Needed: the piece that joins a robot's tubular forearm to its first wrist joint.

- Datum: z = 0, 1 mm outside the end face of the wrist's socket; the forearm lies toward +z.
- Wrist socket: 74 H7, floor at z = −11. Twelve M3 radial screws enter at z = −6, from 15° in steps of 30°. A slot in the floor takes a 3 mm dowel at radius 33.5, 180°, standing 2.5 proud.
- Outside, the wrist socket is 84.6 mm across, and the cover band round it about 86 before it is stretched on.
- Forearm tube: aluminium, 88 mm outside, end at z = 8, bored to 83 mm for 31 mm. Two 4 mm dowels enter radially 8 mm from its end, at 60° and 150°. The joint is permanent.
- Three 3 mm wires pass through the middle.
- Load: 110 N m bending and 82 N m torsion.
- 600 a year.

Both ends are round fits, so the piece is turned from 6061, with the radial holes drilled afterwards.

Toward the wrist it is a 73.98 mm spigot, close enough for the M3 screws to press the socket onto it. Bending tilts it about the spigot's edge and puts 4 × 110,000 / (3 × 12 × 37) = 330 N on the worst screw. Torsion adds 82,000 / (12 × 37) = 185 N at right angles to that, which makes 378 N, or 2.5 kN of clamp at a friction of 0.15. That is 500 MPa in an M3 thread, within reach of class 10.9. The 55 mm bore leaves a 9.5 mm wall there, so threads 7 mm deep, drilled to 8, stay blind.

Toward the tube a lap, 82.9 mm across and 30 long, is bonded in with 0.05 mm of glue all round. Torsion shears the bond by only 82,000 / 41.5 / 7,820 = 0.25 MPa. The two dowels clock the joint and back up the glue. The lap's wall is 4 mm, and the bore widens to it in a cone. Outside, a short taper runs from 86 to 88 mm.

The part in FreeCAD (millimetres):

```python
"""Forearm end. A spigot for the wrist's socket, and a lap that is bonded into the tube."""

import math

import FreeCAD as App
import Part
from FreeCAD import Vector

SEAM_FIT = 0.02  # least play of a seam's h7 spigot in its H7 socket: so little that the radial screws press the wall onto it
LEAD = 0.5  # lead-in chamfer
PITCH = {2: 0.4, 2.5: 0.45, 3: 0.5, 4: 0.7, 5: 0.8, 6: 1, 8: 1.25, 10: 1.5, 12: 1.75, 20: 1.5}
ARM, WRIST = SIZES = 0, 1
BARREL = (124, 86)
WALL = (4, 3.5)
GAP = 1  # between the two pieces of a seam
SOCKET = (108, 74)
SOCKET_DEPTH = (13, 10)
SEAM_SCREW = (5, 3)
SEAM_SCREWS = (20, 12)
SEAM_SCREW_AT = (6.9, 6)
SEAM_THREAD = (11.5, 7)
SEAM_PIN = (4, 3)
SEAM_PIN_LENGTH = (10, 8)
SEAM_PIN_AT = (49.5, 33.5)
SEAM_PIN_PROUD = (3.5, 2.5)


def both(level):
    return tuple(level(j) for j in SIZES)


Z_SPIGOT = both(lambda j: -GAP - SOCKET_DEPTH[j])
FOREARM_TUBE = 88
LAP = 30
LAP_BORE = 83
LAP_PLAY = 0.1
LAP_PIN, LAP_PIN_LENGTH, LAP_PIN_AT, LAP_PIN_TURNS = 4, 8, 8, (60, 150)
SPIGOT_BORE = 76, 55
FOREARM_END_LENGTH = 8
ELBOW_LAP = LAP_BORE - LAP_PLAY
ELBOW_BORE = ELBOW_LAP - 2 * WALL[ARM]


def half_section(*corners):
    """The half section of a round piece through (diameter, z) corners; a third number chamfers that corner."""
    flat = [Vector(c[0] / 2, 0, c[1]) for c in corners]
    points = []
    for k, corner in enumerate(corners):
        sides = (flat[k - 1], flat[(k + 1) % len(flat)]) if len(corner) > 2 else ()
        points += [flat[k] + (side - flat[k]).normalize() * corner[2] for side in sides] or [flat[k]]
    return Part.Face(Part.makePolygon(points + [points[0]]))


def radial_place(diameter, z, turn):
    """A point on a round piece and the direction outward from it."""
    angle = math.radians(turn)
    out = Vector(math.cos(angle), math.sin(angle), 0)
    return out * (diameter / 2) + Vector(0, 0, z), out


def hole(place, diameter, depth):
    """A round hole that goes in from a place, against its outward direction."""
    point, out = place
    return Part.makeCylinder(diameter / 2, depth, point, out * -1)


def seam_places(j, diameter):
    """Places of a seam's radial screws, looking outward."""
    return [radial_place(diameter, -SEAM_SCREW_AT[j], (k + 0.5) * 360 / SEAM_SCREWS[j]) for k in range(SEAM_SCREWS[j])]


def seam_pin(j):
    """Where the dowel that clocks a seam leaves the spigot's end, looking out."""
    return Vector(-SEAM_PIN_AT[j], 0, Z_SPIGOT[j]), Vector(0, 0, -1)


def seam_pin_depth(j):
    return SEAM_PIN_LENGTH[j] - SEAM_PIN_PROUD[j]


def drilled(thread, depth):
    """How deep the tap drill goes under a blind thread."""
    return depth + 2 * PITCH[thread]


def tapped(place, thread, depth):
    """Blind tapped hole at a place."""
    return [hole(place, thread, depth), hole(place, thread - PITCH[thread], drilled(thread, depth))]


def spigot_holes(j):
    """The spigot half of a seam: radial threads and the dowel's hole."""
    holes = []
    for place in seam_places(j, SOCKET[j]):
        holes += tapped(place, SEAM_SCREW[j], SEAM_THREAD[j])
    holes.append(hole(seam_pin(j), SEAM_PIN[j], seam_pin_depth(j)))
    return holes


def lap_pins(shoulder):
    """Two radial dowels clock each bonded lap and back up its glue; their places look outward."""
    return [radial_place(FOREARM_TUBE, shoulder + LAP_PIN_AT, turn) for turn in LAP_PIN_TURNS]


spigot, top = SOCKET[WRIST] - SEAM_FIT, FOREARM_END_LENGTH + LAP
section = half_section((SPIGOT_BORE[WRIST], Z_SPIGOT[WRIST], LEAD), (spigot, Z_SPIGOT[WRIST], LEAD), (spigot, 0), (BARREL[WRIST], 0), (FOREARM_TUBE, FOREARM_END_LENGTH),
                       (ELBOW_LAP, FOREARM_END_LENGTH), (ELBOW_LAP, top, 1), (ELBOW_BORE, top), (ELBOW_BORE, FOREARM_END_LENGTH), (SPIGOT_BORE[WRIST], 0))
end = section.revolve(Vector(0, 0, 0), Vector(0, 0, 1), 360)
end = end.cut(spigot_holes(WRIST))
end = end.cut([hole(place, LAP_PIN, LAP_PIN_LENGTH) for place in lap_pins(FOREARM_END_LENGTH)])

result = end.removeSplitter()
Part.show(result)
```
